The outer half of a folding lifting arm needs a light beam: the operator swings it by hand, and its weight helps to tip a machine that isn't bolted down.

Distances from the elbow's axis:
- The beam starts at 215 mm and ends at 1,315 mm.
- A fork plate is welded on its top up to 400 mm, and a gusset on each side over the same length. The gussets' inner faces are 60 mm apart.
- A tip frame of 6 mm strip grips both sides from 1,255 mm; its inner faces are 60 mm apart too.
- The rope hangs at 1,500 mm: 825 N rated, 1,250 N at worst.
- A 6 mm lead must run inside, entering from below near 365 mm through a grommet for a 16 mm hole, and leaving at the far end.

Used indoors. Order quantity 120 a year.

Gussets and tip frame both want flat sides 60 mm apart, and the lead wants a hollow beam, so this is 60 mm square tube, sawn to 1,100 mm. With a 6 mm wall in S355 it weighs under 11 kg.

The weakest section is where the gussets end. There the worst load gives 1,250 × 1.1 m, plus about 0.1 kN m of own weight, or 1.5 kN m. Over 19,600 mm³ that is about 75 MPa. At rated load the free length bends 825 × 1,100³ / (3 × 210,000 × 588,000) = 3 mm.

The 16 mm lead hole goes in the lower wall, 150 mm from the root. That is still between the gussets, which carry part of the bending, so the hole doesn't weaken the critical section. The ends stay square and open. After the saw they need only deburring, with the far end's inner edge rounded by file, because the lead runs out over it.

CAD program (build123d, mm):

```python
"""Outer tube. x runs from its root, 215 mm from the elbow's axis; z points up from the tube's middle."""

from build123d import *

FORK_NECK = 215
OUTER_W, OUTER_WALL, OUTER_R, OUTER_X1 = 60, 6, 9, 1315
LEAD_HOLE_X, LEAD_HOLE_D = 365, 16
UP = (Align.CENTER, Align.CENTER, Align.MIN)


def box_section(width, height, wall, radius):
    with BuildSketch() as section:
        RectangleRounded(width, height, radius)
        RectangleRounded(width - 2 * wall, height - 2 * wall, radius - wall, mode=Mode.SUBTRACT)
    return section.sketch


with BuildPart() as tube:
    extrude(Plane.YZ * box_section(OUTER_W, OUTER_W, OUTER_WALL, OUTER_R), OUTER_X1 - FORK_NECK)
    with Locations((LEAD_HOLE_X - FORK_NECK, 0, -OUTER_W / 2)):
        Cylinder(LEAD_HOLE_D / 2, OUTER_WALL, align=UP, mode=Mode.SUBTRACT)

result = tube.part
```
